- One of three gears that roll between a driven sun and a fixed ring in a 5:1 gearbox, and carry the output round.
- It turns on a 5 mm hardened pin, 13 mm from the gearbox's axis, in a needle cage K 5 × 8 × 8 with 0.01 mm play. The needles run directly on this part.
- Sun: 21 teeth, module 0.5, 20°. Ring: 84 teeth, tips Ø40.8, roots Ø42.75 mm, cut for this orbit. Both have teeth thinned by 0.022 mm.
- Along the axis it has 8.4 mm, between a flat steel washer and a 5 × 10 mm shim on the pin.
- The sun is slid in endwise, blind, at final assembly.
- Output backlash: 20 arcmin at most.
- A 12 N·m jam at the output puts 2.4 N·m on the sun; one planet may take it all.
- It turns at up to 406 rpm on its pin, in grease meant to last 5,000 hours.
- Quantity: 30,000 a year.

The tooth count follows from the orbit: 2 × 13 / 0.5 − 21 = 31. The tips are then Ø16.5 mm and clear the ring's roots by 0.125 mm.

The bore is the needles' outer race, so it must be as hard as a bearing, while the teeth need a tough core. Case-hardened 16MnCr5 gives both. The blank is turned from bar and hobbed; after hardening, which distorts it, the 8 mm bore and both faces are ground.

In a jam one planet may see 2,400 / 5.25 = 457 N. The teeth bear over 6.6 mm between their end chamfers, so bending is 457 / (6.6 × 0.5 × 0.36) = 385 MPa, which this steel bears. The rim under the roots is 3.1 mm, nearly three tooth heights, so it backs the teeth firmly.

The 8 mm width covers the whole needle cage and leaves 0.4 mm of end float. Chamfers on the tooth ends, 0.4 mm deep and 0.7 mm long, guide the sun in. One bore edge has 0.3 mm for the cage.

Thinning these teeth by 0.022 mm too gives 0.044 / 13 rad, or 12 arcmin; needle play adds 3.

CAD program (FreeCAD, mm):

```python
"""Planet gear."""

from math import acos, cos, degrees, pi, radians, sin, tan
import FreeCAD as App
import Part
from FreeCAD import Vector

MODULE, PRESSURE_ANGLE, THINNING = 0.5, 20, 0.022
PLANET_TEETH = 31
PLANET_H = 8
TOOTH_LEAD = (0.4, 0.7)
PLANET_BORE = 8
EDGE = 0.3


def polar(r, angle):
    return Vector(r * cos(radians(angle)), r * sin(radians(angle)), 0)


def turned(*points):
    """A solid of revolution from (diameter, z) points."""
    corners = [Vector(d / 2, 0, z) for d, z in points]
    profile = Part.Face(Part.makePolygon(corners + corners[:1]))
    return profile.revolve(Vector(0, 0, 0), Vector(0, 0, 1), 360)


def involute(angle):
    return tan(angle) - angle


def flank(teeth):
    """(radius, degrees from the tooth's middle) up one involute flank."""
    pitch, alpha = MODULE * teeth / 2, radians(PRESSURE_ANGLE)
    base = pitch * cos(alpha)
    root, tip = pitch - 1.25 * MODULE, pitch + MODULE
    half = (pi * MODULE / 2 - THINNING) / (2 * pitch) + involute(alpha)
    start = max(root, base)
    radii = [root] * (root < base) + [start + (tip - start) * (i / 4) ** 1.5 for i in range(5)]
    return [(r, degrees(half - involute(acos(min(1, base / r))))) for r in radii]


def gear_outline(teeth):
    side, step = flank(teeth), 360 / teeth
    (root, root_angle), (tip, tip_angle) = side[0], side[-1]

    def arc(r, start, end):
        return Part.Arc(polar(r, start), polar(r, (start + end) / 2), polar(r, end)).toShape()

    edges = []
    for middle in [step * i for i in range(teeth)]:
        sides = []
        for way in (-1, 1):
            points = [polar(r, middle + way * angle) for r, angle in side]
            curve = Part.BSplineCurve()
            curve.interpolate(points[-5:])
            rising = [curve.toShape()]
            if len(points) > 5:
                rising = [Part.LineSegment(points[0], points[1]).toShape()] + rising
            sides.append(rising)
        edges += sides[0]
        edges.append(arc(tip, middle - tip_angle, middle + tip_angle))
        edges += sides[1][::-1]
        edges.append(arc(root, middle + root_angle, middle + step - root_angle))
    return Part.Face(Part.Wire(edges))


def gear_blank(teeth, height):
    """(diameter, z) along the tips, from z = 0; the chamfers lead the teeth into mesh."""
    tips, (depth, length) = MODULE * (teeth + 2), TOOTH_LEAD
    return [(tips - 2 * depth, 0), (tips, length), (tips, height - length), (tips - 2 * depth, height)]


def spur_gear(teeth, height):
    blank = gear_blank(teeth, height)
    gear = gear_outline(teeth).extrude(Vector(0, 0, height))
    for (d0, z0), (d1, z1) in (blank[:2], blank[:1:-1]):
        beyond = (2 * d1 - d0, 2 * z1 - z0)
        gear = gear.cut(turned((d0, z0), beyond, (beyond[0], z0)))
    return gear


planet = spur_gear(PLANET_TEETH, PLANET_H)
planet = planet.cut(Part.makeCylinder(PLANET_BORE / 2, PLANET_H + 2, Vector(0, 0, -1)))  # the needles' outer race
bore_rim = [
    e for e in planet.Edges
    if isinstance(e.Curve, Part.Circle)
    and abs(e.Curve.Radius - PLANET_BORE / 2) < 1e-4
    and e.CenterOfMass.z > PLANET_H / 2
]
planet = planet.makeChamfer(EDGE, bore_rim)

result = planet
Part.show(result)
```
